This is the weather cover over an upright 24 GHz radar on the nose of a crop-spraying drone, which looks out all round through it. It stands on a round base 112 mm across, whose locating ring is 107.1 mm in diameter at the foot, 107.0 at its top and 5 mm high; above the base's rim, taken as datum, the antenna panel is 88 × 18 mm in plan, centred, and reaches 105 mm up. Sun, rain, daily rinsing and spray drift act on it, the seam must keep water out for good, nothing limits the height, and 50,000 are wanted each year.

The radar must see through the wall in every direction, so the cover has no metal, ribs or screws where the beam passes. ASA suits it: it keeps its strength and colour in sunlight and moulds well.

The shape is a plain cup, 112 mm across and 123 mm high. Its wall is nominally 2.4 mm and stays between about 2.0 and 2.6, so the signal loses much the same all round; the loss itself is to be tested. The inside roof is at 120.6 mm, 15.6 mm above the panel, and the panel's corners clear the wall by about 7 mm.

Both skins taper by about 0.7 degrees, so the cup draws off its core. At the foot the bore is 107.2 mm, a close fit over the base's ring. The ring centres the cover while adhesive sets and seals the seam. The top edge is rounded to 5 mm outside and 2.6 inside.

The model, in build123d:

```python
"""Front radome."""

import math
from build123d import *

ADD = Mode.ADD
HERE = Location()


def sin(degrees):
    return math.sin(math.radians(degrees))


def tan(degrees):
    return math.tan(math.radians(degrees))


RADAR_D = 112
RADOME_H = 123


def outline(corners):
    """A sketch through corners (x, y) or (x, y, radius)."""
    spots = [Vector(c[0], c[1]) for c in corners]
    turns = []
    for before, here, after, corner in zip(spots[-1:] + spots, spots, spots[1:] + spots, corners):
        if len(corner) < 3 or not corner[2]:
            turns.append([here])
            continue
        a, b = (before - here).normalized(), (after - here).normalized()
        half = a.get_angle(b) / 2
        turns.append([here + a * corner[2] / tan(half), here + (a + b).normalized() * corner[2] * (1 / sin(half) - 1), here + b * corner[2] / tan(half)])
    edges = []
    for turn, following in zip(turns, turns[1:] + turns):
        if len(turn) == 3:
            edges.append(Edge.make_three_point_arc(*turn))
        if (following[0] - turn[-1]).length > 1e-6:
            edges.append(Edge.make_line(turn[-1], following[0]))
    face = Face(Wire(edges))
    return face if face.normal_at().Z > 0 else outline(corners[::-1])


def pattern(solid, at, mode):
    add([place * solid for place in (at if isinstance(at, list) else [at])], mode=mode)


def ring(profile, mode=ADD, at=HERE):
    """A profile (radius, z) revolved about Z."""
    pattern(revolve(Plane.XZ * outline(profile), Axis.Z, mode=Mode.PRIVATE).solid(), at, mode)


r = RADAR_D / 2
with BuildPart() as radome:
    ring([(r - 2.4, 0), (r, 0), (r - 1.3, RADOME_H - 8), (r - 1.9, RADOME_H - 8), (r - 2, RADOME_H, 5), (0, RADOME_H), (0, RADOME_H - 2.4), (r - 4, RADOME_H - 2.4, 2.6)])

result = radome.part
```
